Here is a small one: the hand grip on the crank of a trailer jack. It spins freely on the crank's end, a plain 12.7 mm steel bar.

Take the shim that it rests on as datum; the shim is 19 mm across. A round push-on clip, 22.2 mm across and 2.5 mm high, holds the grip from above, with its underside 35.5 mm over the datum. The bar ends at 41 mm. Neither the clip nor the bar's end may touch the palm.

People use it with wet gloves and push with up to 290 N on a hard lift. It should fill the hand without being wider than 75 mm. It stays out in sun and rain, and no one will oil it. Plan for 20,000 a year.

Black polypropylene, injection moulded, runs on steel without oil and doesn't rust, and the volume carries the tool.

The grip is 64 mm across six lobes, so wet gloves find an edge to push on. A neck runs 35 mm down from the widest line to the shim. Its bore is 13 mm at the top and drafts out to 13.7 mm at the bottom, so it spins freely on the 12.7 mm bar. Above, a 26 mm recess, 12.5 mm deep, takes the clip and the bar's end and keeps both below the palm.

Solid lobes would sink and cool slowly. They are cored from below, with 3 mm as the basic wall and 2.4 mm ribs between the pockets. The mould parts at the widest line, so both halves pull straight, with 1° of draft in the pockets.

CAD program (CadQuery, mm):

```python
"""Knob, measured from its widest line, 35 mm above the shim, with z toward the palm."""

import cadquery as cq

KNOB_TOP = 12.5
KNOB_BOTTOM = -35
LOBES, LOBE_AT, LOBE_R, LOBE_H, CREASE_R = 6, 17.5, 14.5, 11.5, 27.5
RECESS_D, RECESS_FILLET, NECK_D, NECK_TAPER = 26, 0.8, 19.5, 4
KNOB_BORE = 13
BORE_DRAFT = 0.6
KNOB_WALL, HUB_D, RIB_T, POCKET_TOP, POCKET_FILLET, SKIRT_Z, KNOB_DRAFT = 3, 23.5, 2.4, 7, 5, -5.5, 1


def knob_core():
    """The pockets under the lobes, between hub, skin and ribs."""
    depth = 2 * KNOB_TOP
    pocket = (
        cq.Workplane("YX", origin=(0, 0, POCKET_TOP))
        .circle(LOBE_R - KNOB_WALL)
        .extrude(depth, taper=-KNOB_DRAFT)
        .edges(">Z")
        .fillet(POCKET_FILLET)
    )
    core = (
        cq.Workplane("XY")
        .polarArray(LOBE_AT, 0, 360, LOBES)
        .eachpoint(pocket.val())
        .combine()
    )

    # the skirt ends in a blunt land for the fingers
    skirt = cq.Workplane("XY", origin=(0, 0, SKIRT_Z)).circle(LOBE_AT + LOBE_R).extrude(-depth / 2)
    core = core.union(skirt)

    for radius, plane, taper in (
        (RECESS_D / 2 + KNOB_WALL, "XY", -KNOB_DRAFT),
        (HUB_D / 2, "YX", KNOB_DRAFT),
    ):
        core = core.cut(
            cq.Workplane(plane, origin=(0, 0, -KNOB_WALL)).circle(radius).extrude(depth, taper=taper)
        )

    rib = (
        cq.Workplane("YZ", origin=(0, 0, POCKET_TOP - depth / 2))
        .placeSketch(cq.Sketch().trapezoid(RIB_T, depth + 1, 90 - KNOB_DRAFT, angle=180))
        .extrude(CREASE_R)
    )
    ribs = cq.Workplane("XY").polarArray(0, 180 / LOBES, 360, LOBES).eachpoint(rib.val())
    return core.cut(ribs)


def knob_outside():
    knob = (
        cq.Workplane("XZ")
        .moveTo(0, -KNOB_TOP)
        .lineTo(CREASE_R - KNOB_TOP, -KNOB_TOP)
        .threePointArc((CREASE_R, 0), (CREASE_R - KNOB_TOP, KNOB_TOP))
        .lineTo(0, KNOB_TOP)
        .close()
        .revolve()
    )
    lobe = (
        cq.Workplane("XZ")
        .moveTo(0, -LOBE_H)
        .ellipseArc(LOBE_R, LOBE_H, 270, 360)
        .ellipseArc(LOBE_R, LOBE_H, 0, 90)
        .close()
        .revolve()
        .rotate((0, 0, 0), (0, 0, 1), 180)
    )
    lobes = cq.Workplane("XY").polarArray(LOBE_AT, 0, 360, LOBES).eachpoint(lobe.val())

    neck = (
        cq.Workplane("XY", origin=(0, 0, KNOB_BOTTOM))
        .circle(NECK_D / 2)
        .extrude(-KNOB_BOTTOM, taper=-NECK_TAPER)
    )
    recess = cq.Workplane("XY").circle(RECESS_D / 2).extrude(KNOB_TOP, taper=-BORE_DRAFT)
    bore = cq.Workplane("YX").circle(KNOB_BORE / 2).extrude(-KNOB_BOTTOM, taper=-BORE_DRAFT)
    return (
        knob.union(lobes)
        .union(neck)
        .cut(recess)
        .cut(bore)
        .edges("%CIRCLE")
        .filter(lambda e: abs(e.radius() - RECESS_D / 2) < 0.2)
        .fillet(RECESS_FILLET)
    )


result = knob_outside().cut(knob_core())
```
